Please draw the shaft that drives a small rubber feed roller in a cord winch.

Measure from the front plate's inner face, forward positive. Ball bearings with 3 mm bores sit at 0 to +2.5 mm and at -18 to -20.5 mm. A gear with a 3 mm D-bore, 2.5 mm over the flat, starts at +3.9 mm and is 6.5 mm long. The housing begins at +11.2 mm.

The roller fills the space from -17.2 to -0.2 mm. Its one-way clutch, at -17.2 to -11.8 mm, has needle rollers that run straight on your shaft, so the surface there must be hard and true. Nothing else keeps the roller from drifting rearward against the bearing.

An idler presses the roller with about 4 N, so the torque stays under 0.02 N m, at up to 55 rpm. We build 400 a year, two for each product.

The loads are tiny: about 4 N on a 3 mm shaft. What decides the material is the clutch, whose rollers would dent a soft surface. Stainless 420 can be turned soft, then hardened and ground, and needs no plating that would spoil the fit.

The shaft is 30.7 mm long and ground to 2.99 mm, so it slides into both bearings and the clutch.

One collar, 4.2 mm across and 0.6 mm long, lies from -17.2 to -17.8 mm. It stops the roller, and stands 0.2 mm off the rear bearing as end play. The collar is small enough to touch only the bearing's inner ring. The roller, the front bearing and the gear go on from the front.

A flat from +3.9 mm to the front end at +10 mm leaves 2.5 mm and lets the gear turn the shaft without relying on a screw's grip. Chamfers of 0.3 mm at both ends lead the shaft into its bearings.

The part in FreeCAD (millimetres):

```python
"""Feed shaft."""

import FreeCAD as App
import Part
from FreeCAD import Vector

PLATE_GAP = 18
CORDS_Z = -10.7
GEAR_Z = 3.9
SHAFT, SHAFT_FLAT, SHAFT_END, SHAFT_PLAY = 3, 2.5, 10, 0.01
BEARING = (3, 6, 2.5)
COLLAR_D = 4.2
END_PLAY = 0.2
ROLLER_L = 13


def block(x0, x1, y0, y1, z0, z1):
    return Part.makeBox(x1 - x0, y1 - y0, z1 - z0, Vector(x0, y0, z0))


def turned(outline):
    """A round piece along Z from its outline of (radius, z)."""
    points = [Vector(r, 0, z) for r, z in outline]
    profile = Part.Face(Part.makePolygon(points + points[:1]))
    return profile.revolve(Vector(0, 0, 0), Vector(0, 0, 1), 360)


JOURNAL_R, LEAD_IN = (SHAFT - SHAFT_PLAY) / 2, 0.3
JOURNAL_END = -PLATE_GAP - BEARING[2] - 0.2
FRONT_JOURNAL = [(0, SHAFT_END), (JOURNAL_R - LEAD_IN, SHAFT_END), (JOURNAL_R, SHAFT_END - LEAD_IN)]
REAR_JOURNAL = [(COLLAR_D / 2, -PLATE_GAP + END_PLAY), (JOURNAL_R, -PLATE_GAP + END_PLAY), (JOURNAL_R, JOURNAL_END + LEAD_IN), (JOURNAL_R - LEAD_IN, JOURNAL_END), (0, JOURNAL_END)]


def flat(start):
    return block(-SHAFT, SHAFT, SHAFT_FLAT - SHAFT / 2, SHAFT, start, SHAFT_END + 1)


ROLLER_REAR = CORDS_Z - ROLLER_L / 2
FEED_SHAFT_OUTLINE = [*FRONT_JOURNAL, (JOURNAL_R, ROLLER_REAR), (COLLAR_D / 2, ROLLER_REAR), *REAR_JOURNAL]

shaft = turned(FEED_SHAFT_OUTLINE).cut(flat(GEAR_Z))

result = shaft
Part.show(result)
```
